This is the silver armour of a show robot's left upper arm; the datum is where the shoulder's two axes cross, x outward, y backward, z up the hanging arm. It is carried by an aluminium yoke with M3 threads in its outer side at x = 18, y = ±22, z = −37, and it surrounds a drive 46 mm across from z = −41 to −95, whose plugs reach y = −31. A bearing arm stands behind, within x = ±21, y = 34 to 41, above z = −42.5, and narrows to within x = ±16 below z = −31; the shoulder's block hangs down to z = −20 on the body side. Above the yoke's floor lies the shoulder's own drive, 58 mm across about the y axis, from y = −27 to 27. The yoke's front cheek stands before it, within x = ±24.5, y = −36 to −30, and the screw heads of the cheek's shield reach y = −39.3. The turning lower cover starts at z = −98.5. A shoulder cap rides on the outside with about 2 N. The cover is put on from below, over the wired drive. Sixty a year.

Since it has to slide up over a wired drive, the cover is one closed tube below, open at both ends. At sixty a year I have it sintered in PA12, filled and painted. The wall is 2.4 mm.

The body is about 70 mm wide and up to 85 deep, which clears the plugs, the yoke's cheek and its shield in front. It stops at z = −97.5, so a 1 mm gap remains to the lower cover that turns beneath it.

The top edge slopes. Toward the body it drops below z = −40, clear of the shoulder's block, and in front it rises to about z = 7. It falls again to about z = −2 on the outer side, which gives the cap a smooth surface to ride on. Behind, the upper part is cut away for the bearing arm.

Two lugs reach in to the yoke's outer side and take M3 screws, with their heads sunk in 6.4 mm recesses. A shallow facet, a fine line down each side and two 5 mm holes give it the look of assembled armour.

The model, in CadQuery:

```python
"""Left upper arm cover."""

import math
from itertools import accumulate
import cadquery as cq

BOTH = (1, -1)
FAR = 600
RELIEF = 1
LINE_W = 0.8
CLEAR = {3: 3.4}

YOKE_T = 8
TO_TWIST = 98
YOKE_Z = -33
UPPER_COVER = ((-TO_TWIST + 0.5, -34, 34, -35, 34, 2.4, 2.4), (-70, -35, 35, -39, 37, 2.7, 2.6), (-40, -36, 36, -44, 40, 3.3, 3), (-15, -36, 36, -45, 40, 3.6, 3), (10, -34, 34, -44, 40, 3.6, 3))
UPPER_COVER_TOP = [(-50, -52), (-20, -42), (-7, -30, 20), (-6, -4, 8), (10, 8, 6), (26, 4), (50, -12)]
UPPER_COVER_FACET = [(-17, -30), (-7, -28), (3, -90), (-12, -70)]
COVER_HOLE_D = 5
UPPER_COVER_HOLES = ((-39, -80), (-148, -86))
UPPER_COVER_SCREWS = [(25, y, YOKE_Z - YOKE_T / 2) for y in (-22, 22)]


def box(x0, x1, y0, y1, z0, z1):
    return cq.Workplane("XY").box(x1 - x0, y1 - y0, z1 - z0, centered=False).translate((x0, y0, z0))


def holes(places, d, depth, above=0):
    """Holes along x: each place is where the head bears, and +x points out of the work."""
    x, _, z = places[0]
    return (
        cq.Workplane("YZ", origin=(x - depth, 0, z))
        .pushPoints([(p[1], 0) for p in places])
        .circle(d / 2)
        .extrude(depth + above)
    )


def even(rows, step):
    """Rows at even steps, on curves that pass through the given ones and never overshoot them."""
    runs = [math.hypot(b[0] - a[0], max(abs(v - u) for u, v in zip(a[1:5], b[1:5]))) for a, b in zip(rows, rows[1:])]
    rates = [[(v - u) / h for u, v in zip(a, b)] for a, b, h in zip(rows, rows[1:], runs)]
    slopes = [rates[0], *([2 * p * q / (p + q) if p * q > 0 else 0 for p, q in zip(a, b)] for a, b in zip(rates, rates[1:])), rates[-1]]
    marks, count, out = [0, *accumulate(runs)], max(round(sum(runs) / step), 5), []
    for i in range(count + 1):
        s = i * marks[-1] / count
        k = min(sum(m <= s for m in marks), len(runs)) - 1
        t, h = (s - marks[k]) / runs[k], runs[k]
        out.append([(1 + 2 * t) * (1 - t) ** 2 * a + t * (1 - t) ** 2 * h * p + t * t * (3 - 2 * t) * b + t * t * (t - 1) * h * q
                    for a, b, p, q in zip(rows[k], rows[k + 1], slopes[k], slopes[k + 1])])
    return out


def form(rows, wall=0, step=20, count=24):
    """A smooth solid along z through rows (z, x0, x1, y0, y1, fullness in front, fullness behind).
    Fullness 2 is an ellipse. With wall: the body that lies so far inside, and runs out at both ends."""
    rows = even([(*r, (r[3] + r[4]) / 2) for r in rows], step)
    sections = []
    for k, (z, *sides, n_front, n_back, mid) in enumerate(rows):
        a, b = rows[max(k - 1, 0)], rows[min(k + 1, len(rows) - 1)]
        x0, x1, y0, y1 = (v + sign * wall * min(math.hypot(1, (b[i + 1] - a[i + 1]) / (b[0] - a[0])), 2.2) for i, (v, sign) in enumerate(zip(sides, BOTH * 2)))
        z += 0.2 * wall * ((k == len(rows) - 1) - (k == 0))
        points = []
        for j in range(count):
            turn = 2 * math.pi * j / count - math.pi
            u, v = math.sin(turn), -math.cos(turn)
            n = n_front if v < 0 else n_back
            r = (abs(u) ** n + abs(v) ** n) ** (-1 / n)
            points.append(cq.Vector((x0 + x1) / 2 + (x1 - x0) / 2 * u * r, mid + (mid - y0 if v < 0 else y1 - mid) * v * r, z))
        edge = cq.Edge.makeSpline(points, periodic=True, parameters=list(range(count + 1)))
        sections.append(cq.Wire.assembleEdges([edge]))
    return cq.Workplane(obj=cq.Solid.makeLoft(sections))


def below(edge):
    """All that lies under a line across the front view, with corners (x, z) or (x, z, radius)."""
    body = (
        cq.Workplane("XZ")
        .polyline([(edge[0][0], -FAR), *(c[:2] for c in edge), (edge[-1][0], -FAR)])
        .close()
        .extrude(200, both=True)
    )
    for x, z, radius in (c for c in edge if len(c) == 3):
        body = body.edges(cq.selectors.NearestToPointSelector((x, 0, z))).fillet(radius)
    return body


def make_upper_arm_cover():
    core = form(UPPER_COVER, RELIEF, count=32)
    cover = (
        form(UPPER_COVER, count=32)
        .cut(form(UPPER_COVER, 2.4, count=32))
        .intersect(below(UPPER_COVER_TOP))
        .cut(box(-FAR, FAR, 20, FAR, YOKE_Z + 2, FAR).union(box(-FAR, 18, 20, FAR, YOKE_Z - YOKE_T - 4, FAR)))
    )

    pad_limit = form(UPPER_COVER, 1.2, count=32)
    for _, y, _ in UPPER_COVER_SCREWS:
        cover = cover.union(box(18, 60, y - 5, y + 5, YOKE_Z - YOKE_T - 1, YOKE_Z + 1).intersect(pad_limit))
    cover = cover.cut(holes(UPPER_COVER_SCREWS, CLEAR[3], 7.01, 0.5))
    cover = cover.cut(holes(UPPER_COVER_SCREWS, 6.4, 0, 20))

    # A recess, with a slope all round its curved face
    facet = (
        cq.Workplane("XZ", origin=(0, -10, 0))
        .polyline(UPPER_COVER_FACET)
        .close()
        .extrude(50)
        .cut(core)
        .faces("%BSPLINE")
        .edges()
        .chamfer(1.5 * RELIEF)
    )
    cover = cover.cut(facet)

    # The line down each side of an arm cover, which is printed in one piece
    cover = cover.cut(box(-60, 60, -LINE_W / 2, LINE_W / 2, -FAR, FAR).cut(core))
    for angle, z in UPPER_COVER_HOLES:
        hole = cq.Workplane("YZ", origin=(20, 0, z)).circle(COVER_HOLE_D / 2).extrude(40)
        cover = cover.cut(hole.rotate((0, 0, 0), (0, 0, 1), angle))
    return cover


result = make_upper_arm_cover()
```
